This part houses the nozzle of a compressed-air ejector and joins a suction head to a sheet bracket. Heights are from the bracket's face.

- The nozzle slides in from the bracket's side. It is 21.95 mm in diameter up to 6.5 mm, then waisted, and 13.95 mm from 26 to 32 mm. O-rings at 3.2 and 29.6 mm seal it.
- Air at 6 bar must reach the waist through a G1/8 banjo fitting: thread 6 mm long, body 15 mm round and 21 mm long.
- The head's 54 mm collar sits at 27 mm. It has a 28.5 mm pocket, 5.4 mm deep, and M3 threads on a 22.5 mm radius; the screws (heads 5.5 mm) come from the bracket's side.
- Bracket: M4 × 12 screws through 2 mm sheet, on a 25 mm radius at 45° to the fitting.
- 100 a year.

Two O-rings need smooth, concentric bores, so the body is turned, from 6061-T6, and its outside is milled afterwards. The bores are 22 and 14 mm, both with a lead-in for the rings. The space round the nozzle's waist is the air chamber.

Air pushes the nozzle out with 0.6 × π/4 × (22² − 14²) = 136 N, against the bracket. Four lugs with 10 mm of M4 thread hold the bracket on, at 34 N each.

The top is a 54 mm flange, 4 mm thick, with a 28 mm pilot for the head. Below it the sides are milled to 38 mm flats, which gives the M3 heads 0.75 mm of room. There are three of these screws; the fourth side has none, because the banjo would block its key.

The port sits at 12.5 mm. There it opens into the chamber, and the banjo clears the flange by 3 mm. The wall behind its flat is 8 mm, enough for the 6 mm thread.

The part in build123d (millimetres):

```python
"""Ejector body. Air enters at the side, into the ring chamber round the nozzle's waist."""

import math
from build123d import *

CLEAR = {3: 3.4, 4: 4.5, 5: 5.5, 6: 6.6}
G18 = 9.728
EJECTOR_H, EJECTOR_D, EJECTOR_FLATS, RING_D, RING_T = 27, 44, 38, 54, 4
LUG_R, LUG_D, LUG_H, LUG_BLEND, RING_SCREW_R = 25, 11, 10, 4.5, 22.5
INLET_Z = 12.5
PILOT_D, PILOT_H, SEAT_D, SEAT_Z, NECK_BORE, SEAT_LEAD = 28, 5, 22, 26.5, 14, 1.5
NOZZLE_TOP = EJECTOR_H + PILOT_H
EDGE = 0.5


def at(origin, z, x=None):
    """A place with its z (and x) along the given ways."""
    return Plane(origin, x_dir=x, z_dir=z).location


def polar(r, degrees):
    return r * math.cos(math.radians(degrees)), r * math.sin(math.radians(degrees))


def turned(outline):
    """Half a section (r, z), to be revolved about z."""
    with BuildSketch(Plane.XZ) as section:
        Polygon(*outline, align=None)
    return section.sketch


def lug_outline():
    with BuildSketch() as outline:
        Rectangle(EJECTOR_FLATS, EJECTOR_FLATS)
        for angle in (45, -45):
            SlotCenterToCenter(2 * LUG_R, LUG_D, rotation=angle)
        fillet([v for v in outline.vertices() if abs(max(abs(v.X), abs(v.Y)) - EJECTOR_FLATS / 2) < 0.01], LUG_BLEND)
    return outline.sketch


X = Vector(1, 0, 0)
Y = Vector(0, 1, 0)
LUGS = [polar(LUG_R, a) for a in (45, 135, 225, 315)]
RING_SCREWS = [polar(RING_SCREW_R, a) for a in (90, 180, 270)]  # none over the inlet
INLET = at((EJECTOR_FLATS / 2, 0, INLET_Z), X, Y)

ring, neck, seat, bore, pilot = RING_D / 2, EJECTOR_D / 2, SEAT_D / 2, NECK_BORE / 2, PILOT_D / 2
under = EJECTOR_H - RING_T
with BuildPart() as body:
    extrude(lug_outline(), under)
    revolve(turned([(neck, LUG_H), (RING_D, LUG_H), (RING_D, under), (neck, under)]), Axis.Z, mode=Mode.SUBTRACT)
    revolve(turned([(0, under), (ring, under), (ring, EJECTOR_H - EDGE), (ring - EDGE, EJECTOR_H), (pilot, EJECTOR_H),
                    (pilot, NOZZLE_TOP - EDGE), (pilot - EDGE, NOZZLE_TOP), (0, NOZZLE_TOP)]), Axis.Z)
    revolve(turned([(0, 0), (seat + EDGE, 0), (seat, SEAT_LEAD), (seat, SEAT_Z), (bore + EDGE, SEAT_Z), (bore, SEAT_Z + SEAT_LEAD),
                    (bore, NOZZLE_TOP), (0, NOZZLE_TOP)]), Axis.Z, mode=Mode.SUBTRACT)
    with Locations(INLET):
        Hole(G18 / 2, EJECTOR_FLATS / 2 - seat + 2)  # G1/8
    with Locations(*[(x, y, LUG_H) for x, y in LUGS]):
        Hole(2, LUG_H)
    with Locations(*[(x, y, EJECTOR_H) for x, y in RING_SCREWS]):
        Hole(CLEAR[3] / 2, RING_T)

result = body.part
```
